The placing head is pulled sideways by a toothed belt, and this piece ties the two together. The belt is an HTD 3M, 15 wide: pitch 3, back 1.2 thick, teeth about 1.1 high. It lies teeth up in a groove of the head's carriage, 16 wide and 1.0 deep.

Datum: the carriage's top face at the middle of the belt; x along the belt, y across, z up, in mm.

- M3 threads in the carriage at x 0, y ±13.
- Four M4 cap heads, 7 across and 4 high, stand at x ±13, y ±13.
- The carriage's front wall is at y -17, its rear wall at y 23.
- The belt's upper run passes about 17 above the face.

The drive pulls with up to 90 N, both ways, with constant reversals. The grip must not creep, or the head loses its position. One a machine, 300 a year.

Friction alone could creep under constant reversals, so the clamp holds the belt by its teeth. Five grooves at the 3 mm pitch, each 2 wide and 1.2 deep, share the 90 N: 18 N a tooth.

The plate is 16 mm along the belt. That takes in all five grooves, 14 mm over their edges, and stays 1.5 mm clear of the M4 heads on both sides. Across the belt it is 33 mm long, to reach the two screws in 3.4 mm holes, and it ends 0.5 mm short of the front wall.

The belt's back stands 0.2 mm proud of its groove. Screwed home, the flat lands between the teeth squeeze it by just that much, whoever tightens the screws.

It is milled from 6061, 4 mm thick. The tooth grooves are cut with a ball mill and run from edge to edge, so the cutter passes straight through.

The model, in CadQuery:

```python
"""X belt clamp. The brief's datum lies at x 0, y 31, z 113.65 here; the axes point the same ways."""

import cadquery as cq

SIDES = (-1, 1)
CLEARANCE = {2: 2.4, 2.5: 2.9, 3: 3.4, 4: 4.5, 5: 5.5}
BELT_T = 1.2
BELT_PITCH = 3
BELT_SQUEEZE = 0.2
TOOTH_W, TOOTH_H = 2, 1.2  # groove for an HTD 3M tooth
PULLEYS = {18: (16.4, 21, 8, 20), 20: (18.3, 22, 8, 18), 60: (56.5, 60, 15, 28)}  # teeth: over teeth, flange, bore, hub
X_TEETH = 20
X_BELT_H = 123
HEAD_RAIL_Y = 31
CARRIAGE_Y = 60
X_GROOVE_H, X_CLAMP_L, X_CLAMP_T, X_CLAMP_TEETH = X_BELT_H - PULLEYS[X_TEETH][0] / 2 - BELT_T, 16, 4, 5
CARRIAGE_H1 = X_GROOVE_H + BELT_T - BELT_SQUEEZE
X_CLAMP_SCREWS = [(0, s * 13) for s in SIDES]


def tooth_grooves(count, face, length):
    """Belt tooth grooves side by side along x, running along y from the origin."""
    return (
        cq.Workplane("XZ", origin=(0, 0, face))
        .rarray(BELT_PITCH, 1, count, 1)
        .slot2D(2 * TOOTH_H, TOOTH_W, 90)
        .extrude(-length)
    )


def make_x_belt_clamp():
    return (
        cq.Workplane("XY", origin=(0, HEAD_RAIL_Y, CARRIAGE_H1))
        .box(X_CLAMP_L, 2 * 16.5, X_CLAMP_T, centered=(True, True, False))
        .edges("|Z")
        .fillet(1)
        .cut(tooth_grooves(X_CLAMP_TEETH, CARRIAGE_H1, CARRIAGE_Y))
        .faces(">Z")
        .workplane(origin=(0, HEAD_RAIL_Y, 0))
        .pushPoints(X_CLAMP_SCREWS)
        .hole(CLEARANCE[3])
    )


result = make_x_belt_clamp()
```
